Guide rods in a small router are held at both ends by this part, which bolts to a slotted bar.

- Datum: the middle of the mounting face. The rod is 8 mm, ground and hardened, and its axis runs 20 mm above the face, across the bar.
- Two M5 x 10 screws go into the bar's slot, 16 mm each side of the datum. They should reach 5 mm below the face.
- The bar is 20 mm wide. The nearest sliding part stops 8 mm from the datum along the rod, so every millimetre here is travel.
- The rod must slide in freely during assembly, then be locked with a hex key from the side, and be removable.
- In a crash the rod pulls away from the face with 180 N at one support.
- 40,000 a year, indoors, some dust.

At 40,000 a year a die casting in A380 pays for its tool, and unlike plastic it doesn't creep away from a clamped rod. Only the precise features are machined: the 8 mm bore is reamed, and the slit and screw hole are cut.

The body is 14 mm long, so it ends 7 mm from the datum and leaves the sliding part 1 mm. A 1.2 mm slit runs from the bore to the top. An M4 screw crosses it 8 mm above the rod's axis and draws it shut; slackening it frees the rod. Its head sits in a 7.5 mm counterbore.

Beside the rod there is about 5 mm of metal on each side, so 180 N over 2 x 5 x 14 mm averages 1.3 MPa, and the M4 screw keeps the slit from being forced open. The 42 mm foot is 5 mm thick, which lets the M5 x 10 screws reach 5 mm into the slot. The post is cored out from below to 3 mm under the bore, so that the casting has no thick lump there. Above the bore it is cast solid, 8.8 mm thick, and may be porous inside where the M4 thread is cut; try that thread at its full tightening torque on the first castings.

The model, in CadQuery:

```python
"""Rod support. The pinch screw enters from -x and draws the slit shut."""

import math
import cadquery as cq

M4_CLEAR = 4.5
M5_CLEAR = 5.5
LEAD_IN = 0.5
DRAFT = 1
CAST_CORE_DRAFT = 2.5
WALL = 3
BOSS_WALL = 2.2
ROD_D = 8
AXIS_H = 20
SUPPORT_H = 32.8
SUPPORT_W = 18
SUPPORT_L = 14
SUPPORT_FOOT_W = 42
SUPPORT_FOOT_T = 5  # an M5 x 10 passes right through its slot nut
SUPPORT_HOLES = 32
SUPPORT_SLIT = 1.2
PINCH_H = 28
PINCH_SEAT = 6.5
PINCH_POCKET = 7.5


def tan(degrees):
    return math.tan(math.radians(degrees))


def half_width(z):
    """Half the width of the drafted upright at height z."""
    return SUPPORT_W / 2 + (SUPPORT_H / 2 - z) * tan(DRAFT)


foot = SUPPORT_FOOT_W / 2
foot_top = foot - SUPPORT_FOOT_T * tan(2 * DRAFT)

section = (
    cq.Sketch()
    .polygon([
        (-foot, 0),
        (foot, 0),
        (foot_top, SUPPORT_FOOT_T),
        (half_width(SUPPORT_FOOT_T), SUPPORT_FOOT_T),
        (half_width(SUPPORT_H), SUPPORT_H),
        (-half_width(SUPPORT_H), SUPPORT_H),
        (-half_width(SUPPORT_FOOT_T), SUPPORT_FOOT_T),
        (-foot_top, SUPPORT_FOOT_T),
        (-foot, 0),
    ])
    .vertices("not <Y")
    .fillet(0.6)
    .reset()
    .push([(0, AXIS_H)])
    .circle(ROD_D / 2, mode="s")
    .reset()
)

casting = (
    cq.Workplane("XZ", origin=(0, SUPPORT_L / 2, 0))
    .placeSketch(section)
    .extrude(SUPPORT_L)
    .faces("|Y")
    .edges(cq.selectors.RadiusNthSelector(-1))
    .chamfer(LEAD_IN)
)

foot_holes = (
    cq.Workplane("XY")
    .rarray(SUPPORT_HOLES, 1, 2, 1)
    .circle(M5_CLEAR / 2 + SUPPORT_FOOT_T * tan(CAST_CORE_DRAFT))
    .extrude(SUPPORT_FOOT_T, taper=CAST_CORE_DRAFT)
)

# cored out from the sole
hollow = (
    cq.Workplane("XY")
    .placeSketch(
        cq.Sketch()
        .rect(SUPPORT_W - 2 * BOSS_WALL, SUPPORT_L - 2 * BOSS_WALL)
        .vertices()
        .fillet(2)
        .reset()
    )
    .extrude(AXIS_H - ROD_D / 2 - WALL, taper=CAST_CORE_DRAFT)
    .faces(">Z")
    .edges()
    .fillet(1)
)

slit = (
    cq.Workplane("XY", origin=(0, 0, AXIS_H))
    .rect(SUPPORT_SLIT, SUPPORT_L)
    .extrude(SUPPORT_H)
)

support = (
    casting.cut(foot_holes)
    .cut(hollow)
    .cut(slit)
    .copyWorkplane(cq.Workplane("ZY", origin=(-SUPPORT_W / 2, 0, PINCH_H)))
    .pushPoints([(0, 0)])
    .cboreHole(M4_CLEAR, PINCH_POCKET, SUPPORT_W / 2 - PINCH_SEAT, SUPPORT_W / 2)
    .pushPoints([(0, 0)])
    .hole(4)
)

result = support
```
